The front of a live contact pin needs a blunt insulating end that leads it into the mate's spring socket. The pin is a copper tube, 4.0 mm outside and 3.08 mm inside, rolled shut round this part during assembly. Over the last 0.8 mm before its mouth the tube is swaged in by 0.12 mm in radius, so the mouth is 3.76 mm outside and 2.84 mm inside. Nothing may stand proud of the mouth, or the socket would catch on it. The part must stay in through repeated plugging, at pin temperatures up to 115 °C, and meet UL 94 V-0. Production is 5 million a year.

Because the tube is closed round it, the part can have an undercut and needs no glue. Its stem is 4 mm long and 3.12 mm thick, 0.02 mm a side over the tube's bore, so the rolled copper grips it. Toward the mouth the stem necks down to 2.88 mm, and the swaged copper locks into that neck.

The head stands 2.1 mm ahead of the metal. It is 3.76 mm across at the mouth, flush with the copper, and its front edge is rounded by 0.9 mm to find the socket.

It is injection moulded in flame-retardant PA6. The mould parts along the axis, so the necked stem lifts straight out. A 1 mm hole runs right through, formed by a pin that is drawn first, and keeps the wall to about 1 mm in the stem.

The model, in CadQuery:

```python
"""Insulating tip."""

from math import radians, tan
import cadquery as cq

CORE_DRAFT = 0.5
PIN_R = 4 / 2
PIN_T = 0.46
SWAGE, SWAGE_L = 0.12, 0.8
TIP_L, TIP_HOLE = 2.1, 1
STEM_L, STEM_GRIP = 4, 0.02


def lean(length):
    return length * tan(radians(CORE_DRAFT))


def turned(*points):
    """A solid of revolution about X through (x, radius) points."""
    return cq.Workplane("XY").polyline(points).close().revolve(360, (0, 0, 0), (1, 0, 0))


def tip_core():
    return turned((-TIP_L, 0), (-TIP_L, TIP_HOLE / 2), (STEM_L, TIP_HOLE / 2 + lean(TIP_L + STEM_L)), (STEM_L, 0))


head, stem = PIN_R - SWAGE, PIN_R - PIN_T + STEM_GRIP
tip = (
    turned((-TIP_L, 0), (-TIP_L, head - 0.05), (0, head), (0, stem - SWAGE), (SWAGE_L, stem),
           (STEM_L - 1, stem - 0.02), (STEM_L, stem - 0.25), (STEM_L, 0))
    .edges("<X").fillet(0.9)
    .cut(tip_core())
)

result = tip
```
